- Shrouds a small thruster's propeller and keeps lines and stones out on the motor's side.
- Datum: the motor pod's tail face; plus is towards the propeller.
- Pod: a spigot Ø25 mm from −7 to 0, with a Ø29 mm shoulder behind it. Three M2.5 threads in the tail face, on a radius of 10.25 mm. A Ø8 mm shaft comes out of the middle.
- Propeller: a Ø26 mm hub from 7 to 33 mm, with three blades, Ø89 mm, from about 10 to 30 mm. It needs a close, even gap.
- A tube guard stands outside; stay within a radius of 51 mm.
- Load: up to 30 N of thrust along the axis, both ways, and knocks passed on by the guard.
- Sea water from 0 to 25 °C, sun on deck.
- 400 a year.

Hub, struts and ring in one piece keep the duct true to the shaft, and 400 a year are enough for a mould. PA6-GF30 is stiff enough for thin struts.

The hub slips over the spigot, which centres it. The bore is 92 mm at the struts and opens slightly towards the outlet for draft, so the gap at the blades runs from 1.6 to about 1.8 mm. The wall is about 3 mm at its thickest and 1.8 to 1.9 mm at the ends.

Seven struts face three blades, so no two blades pass a strut together. Each is 7.2 mm deep along the flow and 2.6 mm thick, with thinned edges. With 30 N shared by seven, a strut bends at about 9 MPa.

A ring at a radius of 33 mm ties the struts and leaves no radial opening over 17 mm. The mould parts on a cone through the struts' middle, and outside at the duct's widest, so it needs no slides.

The part in CadQuery (millimetres):

```python
"""Corner duct. z runs along the shaft towards the propeller, and the pod's tail face, the brief's datum, is at z = 113."""

import cadquery as cq

CLEAR = {2.5: 2.8, 3: 3.4, 4: 4.5, 5: 5.5, 6: 6.6}

neck_d, spigot, spigot_from, tail = 29, 25, 106, 113
shaft = 8
tail_screw, tail_r, hub_end = 2.5, 10.25, 116
DUCT_Z, DUCT_D, DUCT_BORE, DUCT_WIDEST, STRUTS, STRUT_RING = (113, 165), 99, 92, 150, 7, 33
STRUT_ROOT, STRUT_TIP = (neck_d / 2 - 1, 112), (DUCT_BORE / 2 + 1, 118)  # radius, z of the struts' middle line


def strut_z(r):
    (r0, z0), (r1, z1) = STRUT_ROOT, STRUT_TIP
    return z0 + (z1 - z0) * (r - r0) / (r1 - r0)


def both_sides(half):
    return [*half, *((-p[0], p[1]) for p in reversed(half))]


def strut_section(z):
    return both_sides([(0.5, z - 3.6), (1.1, z - 2.4), (1.3, z), (1.1, z + 2.4), (0.5, z + 3.6)])


(z0, z1), r, b = DUCT_Z, DUCT_D / 2, DUCT_BORE / 2
duct = (
    cq.Workplane("XZ")
    .moveTo(b + 0.6, z0)
    .lineTo(r - 1, z0)
    .radiusArc((r, DUCT_WIDEST), -1400)
    .lineTo(r - 0.5, z1)
    .lineTo(b + 1.2, z1)
    .lineTo(b + 0.4, z1 - 14)
    .lineTo(b, strut_z(b))
    .close()
    .revolve(360, (0, 0, 0), (0, 1, 0))
)

hub_r = neck_d / 2
hub = (
    cq.Workplane("XZ")
    .polyline([
        (spigot / 2 + 0.5, spigot_from + 0.3),
        (hub_r, spigot_from + 0.3),
        (hub_r + 0.1, strut_z(hub_r + 0.1)),
        (hub_r, hub_end),
        (shaft / 2 + 1, hub_end),
        (shaft / 2 + 1, tail),
        (spigot / 2 + 0.05, tail),
        (spigot / 2 + 0.12, spigot_from + 1),
    ])
    .close()
    .revolve(360, (0, 0, 0), (0, 1, 0))
)
duct = duct.union(hub)

strut = (
    cq.Workplane("YZ", origin=(STRUT_ROOT[0], 0, 0))
    .polyline(strut_section(STRUT_ROOT[1]))
    .close()
    .workplane(offset=STRUT_TIP[0] - STRUT_ROOT[0])
    .polyline(strut_section(STRUT_TIP[1]))
    .close()
    .loft()
)
for k in range(STRUTS):
    duct = duct.union(strut.rotate((0, 0, 0), (0, 0, 1), 10 + 360 * k / STRUTS))

strut_ring = cq.Solid.makeTorus(STRUT_RING, 1.8, cq.Vector(0, 0, strut_z(STRUT_RING)), cq.Vector(0, 0, 1))
duct = duct.union(cq.Workplane(obj=strut_ring))

screw_holes = (
    cq.Workplane("XY", origin=(0, 0, tail))
    .polarArray(tail_r, 0, 360, 3)
    .circle(CLEAR[tail_screw] / 2)
    .extrude(4)
)
duct = duct.cut(screw_holes)

result = duct
```
